We need an air propeller that pulls a 117 g model boat with about 0.1 N. It goes straight onto a small 3 V motor that turns at 12,300 rpm free and gives 3.5 mN·m stalled. Two AA cells feed it. The steel shaft is 2 mm across and stands 11.8 mm out of the motor's front face, with a boss 6.15 mm across and 1.6 mm high round its foot. The swept circle can be up to 88 mm across. The blades must stay at least 5 mm ahead of the motor's face, because a deck ends there. A pupil pushes the propeller on by hand, once, and it must neither slip at stall nor crack later. Children will be close to it and it will get wet. Volume is 20,000 a year.

Aerofoil blades at 20,000 a year call for injection moulding, and ABS stands the knocks.

A large disc needs less power for the same pull, so I go to 78 mm and keep 5 mm of radius in hand. Three blades, up to 10.6 mm wide and set at about 28°, should settle near 6,400 rpm. At a full 3 V the motor has 1.7 mN·m there. Two fresh cells sag to about 2.7 V under its 0.9 A, which leaves the estimated 1.3 needed. The tips have 2.5 mm corners for the sake of fingers.

A plain 1.9 mm bore would stretch by 5% on the shaft and could crack. The socket is therefore 2.06 mm, with three small ribs that reach in to 1.9 mm and flatten instead. It is 6.3 mm deep, and its floor sets the propeller's place. Grip at stall is still to be tested.

The 18 mm hub is hollow with a 1.2 mm wall, near the blades' thickness, so most of it cools evenly. The nose depends on the coring beyond the socket: at 6 mm deep it would stop 3.7 mm short of the tip, three times the wall, and a sink mark or a void would be likely there. The coring is therefore 8.5 mm deep, which leaves 1.2 mm. Round it the socket is still up to 2 mm thick, so a faint sink mark may show on the nose. The tool parts along each blade's chord, and below the blades the hub's draft is reversed so that it releases.

CAD program (build123d, mm):

```python
"""Propeller: the hub's rim at z = 0, 7.5 mm ahead of the motor's front face, and the nose toward +z."""

from math import cos, radians, sin
from build123d import *

ON_PLANE = (Align.CENTER, Align.CENTER, Align.MIN)
SHAFT_OUT = 11.8
PROP_D = 78
BLADES = 3
HUB_D, HUB_L, HUB_SKIRT = 18, 14, 6.2
HUB_WALL, HUB_DRAFT = 1.2, 0.15
HUB_GAP = 7.5
SOCKET_D, SOCKET_OUT = 4.6, 2
SOCKET_BORE, CORING_D, CORING_L = 2.06, 1.5, 8.5  # the coring stops one wall's thickness short of the nose's tip
CRUSH_RIBS, CRUSH_BORE, CRUSH_R = 3, 1.9, 0.15  # the ribs flatten, so the socket itself stretches by only 0.5 %
SOCKET_FLOOR = SHAFT_OUT - HUB_GAP
BLADE_ROWS = [(6.5, -0.6, 3.1, 10.6, 29, 1.6), (15, -0.8, 3, 10.5, 28, 1.5), (24, -0.7, 2.9, 9.2, 28, 1.4), (32, -0.3, 3, 7.5, 28, 1.3), (40, 0.2, 3.2, 5.2, 28, 1.2)]
TIP_R = 2.5
AEROFOIL = [(0.5, 0), (0.46, 0.33), (0.2, 0.6), (-0.15, 0.53), (-0.46, 0.27), (-0.5, 0), (-0.46, -0.27), (-0.15, -0.37), (0.2, -0.4), (0.46, -0.31)]  # of chord and thickness


def rounded_outline(corners):
    """A face through (x, y, radius) corners; radius 0 stays sharp."""
    with BuildSketch() as outline:
        Polygon(*[corner[:2] for corner in corners], align=None)
        for x, y, radius in corners:
            if radius:
                fillet(outline.vertices().sort_by_distance((x, y, 0))[0], radius)
    return outline.sketch


def blade_plane(radius, across, along, pitch):
    """A blade section's plane, with x along the chord toward the leading edge."""
    return Plane((radius, across, along), x_dir=(0, cos(radians(pitch)), sin(radians(pitch))), z_dir=(1, 0, 0))


def under_chord(radius, across, along, chord, pitch, _, land=0.3):
    """What lies between a blade section's chord and the hub's rim, seen along the blade."""
    dy, dz = (chord / 2 + land) * cos(radians(pitch)), (chord / 2 + land) * sin(radians(pitch))
    corners = [(across - dy - 0.5, -1), (across - dy, along - dz), (across + dy, along + dz), (across + dy + 0.4, -1)]
    return Wire.make_polygon([(radius, y, z) for y, z in corners])


def make_blade():
    _, _, _, chord, pitch, _ = BLADE_ROWS[-1]
    tip, half = PROP_D / 2, chord / 2 * cos(radians(pitch)) - 0.2
    planform = rounded_outline([(0, -HUB_D, 0), (tip, -half, TIP_R), (tip, half, TIP_R), (0, HUB_D, 0)])
    with BuildPart() as blade:
        for radius, across, along, chord, pitch, thickness in BLADE_ROWS:
            with BuildSketch(blade_plane(radius, across, along, pitch)):
                with BuildLine():
                    Spline(*[(u * chord, v * thickness) for u, v in AEROFOIL], periodic=True)
                make_face()
        loft()
        extrude(planform, amount=HUB_L, both=True, mode=Mode.INTERSECT)  # blunt, rounded tip
        with BuildPart():  # root: under the blade the hub is drafted the other way
            Cone(HUB_D / 2 + 0.05, HUB_D / 2 + 0.05 + HUB_DRAFT, HUB_SKIRT, align=ON_PLANE)
            extrude(Face(under_chord(*BLADE_ROWS[0], land=-0.05)), amount=HUB_D / 2, dir=(1, 0, 0), mode=Mode.INTERSECT)
    return blade.part


def spinner_section(inset):
    r = HUB_D / 2 - inset
    with BuildSketch(Plane.XZ) as section:
        with BuildLine():
            dome = EllipticalCenterArc((0, HUB_SKIRT), r - HUB_DRAFT, HUB_L - HUB_SKIRT - inset, start_angle=0, arc_size=90)
            Polyline(dome @ 1, (0, 0), (r, 0), dome @ 0)
        make_face()
    return section.sketch


blade, outside, inside = make_blade(), spinner_section(0), spinner_section(HUB_WALL)
with BuildPart() as propeller:
    revolve(outside, Axis.Z)
    with PolarLocations(0, BLADES):
        add(blade)
    revolve(inside, Axis.Z, mode=Mode.SUBTRACT)
    with Locations((0, 0, -SOCKET_OUT)):  # socket: its crush ribs grip the motor's 2 mm shaft, which stops on its floor
        Cone(SOCKET_D / 2, SOCKET_D / 2 + 0.3, SOCKET_OUT + HUB_L - HUB_WALL, align=ON_PLANE)
        Cylinder(SOCKET_BORE / 2, SOCKET_OUT + SOCKET_FLOOR, align=ON_PLANE, mode=Mode.SUBTRACT)
        with PolarLocations(CRUSH_BORE / 2 + CRUSH_R, CRUSH_RIBS):
            Cylinder(CRUSH_R, SOCKET_OUT + SOCKET_FLOOR, align=ON_PLANE)
        Cone(CRUSH_BORE / 2 + 0.35, CRUSH_BORE / 2 - 0.05, 0.4, align=ON_PLANE, mode=Mode.SUBTRACT)
    with Locations((0, 0, SOCKET_FLOOR)):  # coring
        Cone(CORING_D / 2, CORING_D / 2 - 0.15, CORING_L, align=ON_PLANE, mode=Mode.SUBTRACT)

result = propeller.part
```
